The rear half of an articulated carrier must swing freely about its long axis, up to 10 degrees each way, on a steel journal of 59.95 mm. Design the housing round that journal. Two flanged bronze bushes, 66 mm outside and 35 mm long under their flanges, go in from its ends, 104 mm apart, and must be greased from above. Behind it stands a flange 190 mm across and 9.5 mm thick, with a 90.3 mm bore and clearance holes for eight M12 screws on a 160 mm circle, with the top midway between two holes; the screws reach 15.5 mm past the flange. Two steel stop fingers, 19 mm thick, are welded to the housing's flanks, 44 mm from the axis, from 6 to 70 mm behind its front end. A steering moment of 1,650 N m passes through. Two a year, in mud.

The piece is round but for its holes, and the fingers have to be welded to it, so I turn it from S355. The barrel is 88 mm outside and 66 mm inside. At the flange 1,650 N m bends it at 1,650,000 / 45,700 = 36 MPa, so the 11 mm wall also leaves depth for a grease nipple's thread.

The flange is 190 mm across and 15.88 mm thick, which holds the screws' full 15.5 mm in eight tapped holes. A 90 mm pilot, 5 mm high, centres it in the frame. The flange starts 13 mm behind the fingers, so their welds can be reached.

The bushes' middles lie 69 mm apart, so each carries about 24 kN, or 11 MPa on its bore. Between them 34 mm stays free as a grease chamber, and the nipple's hole enters at its middle and feeds both. Welding the fingers pulls the barrel, so both bush seats are bored afterwards, in one pass.

The model, in FreeCAD:

```python
"""Roll housing: z runs to the rear from its front end, and -y is up.

HOUSING_Y, HOUSING_FACE, HOUSING_END and HOUSING_NIPPLE_Y count from the steering hinge, 38 in front of that end.
"""

import math
import FreeCAD as App
import Part
from FreeCAD import Vector

PLATE_XL = 15.88
JOINT_D, JOINT_BOLTS, JOINT_BOLT_R, JOINT_PILOT = 190, 8, 80, 90
NIPPLE_THREAD = 6
HOUSING_NIPPLE_Y = 90
HOUSING_Y, HOUSING_D, HOUSING_BORE, HOUSING_FACE, HOUSING_END = 38, 88, 66, 137, 142


def polar(r, angle):
    return r * math.cos(math.radians(angle)), r * math.sin(math.radians(angle))


def circle_of(r, count, first=0):
    return [polar(r, first + 360 / count * k) for k in range(count)]


def radial(r, angle, z):
    """A place at radius r whose z points away from the housing's axis."""
    turn = App.Placement(Vector(0, 0, 0), App.Rotation(Vector(0, 0, 1), angle))
    return turn * App.Placement(Vector(r, 0, z), App.Rotation(Vector(0, 1, 0), 90))


def chamfered(corners):
    """The (r, z) outline of a turned piece from corners (diameter, z) or (diameter, z, chamfer)."""
    points, outline = [Vector(c[0] / 2, 0, c[1]) for c in corners], []
    for k, (corner, p) in enumerate(zip(corners, points)):
        neighbours = points[k - 1], points[(k + 1) % len(points)]
        outline += [p + (q - p).normalize() * corner[2] for q in neighbours] if len(corner) > 2 else [p]
    return outline


def half_section(corners):
    outline = chamfered(corners)
    return Part.Face(Part.makePolygon(outline + outline[:1]))


def bores(part, d, places, depth=30):
    """Holes through a wall of the part that is open, each along the z of its place."""
    drill = Part.makeCylinder(d / 2, depth, Vector(0, 0, -depth / 2))
    return part.cut([drill.transformed(place.toMatrix()) for place in places])


def from_z(z0, corners):
    return [(d, z - z0, *chamfer_size) for d, z, *chamfer_size in corners]


JOINT_BOLT_SPOTS = circle_of(JOINT_BOLT_R, JOINT_BOLTS, 180 / JOINT_BOLTS)
HOUSING = from_z(HOUSING_Y, [
    (HOUSING_BORE, HOUSING_Y, 1), (HOUSING_D, HOUSING_Y, 1), (HOUSING_D, HOUSING_FACE - PLATE_XL, 2), (JOINT_D, HOUSING_FACE - PLATE_XL, 1), (JOINT_D, HOUSING_FACE, 1),
    (JOINT_PILOT, HOUSING_FACE), (JOINT_PILOT, HOUSING_END, 1), (HOUSING_BORE, HOUSING_END, 1)])
HOUSING_NIPPLE = radial(HOUSING_D / 2, -90, HOUSING_NIPPLE_Y - HOUSING_Y)

housing = half_section(HOUSING).revolve(Vector(0, 0, 0), Vector(0, 0, 1), 360)
housing = bores(housing, 12, [App.Placement(Vector(*spot, HOUSING_FACE - HOUSING_Y), App.Rotation()) for spot in JOINT_BOLT_SPOTS], 2 * PLATE_XL)
housing = bores(housing, NIPPLE_THREAD, [HOUSING_NIPPLE])

result = housing
Part.show(result)
```
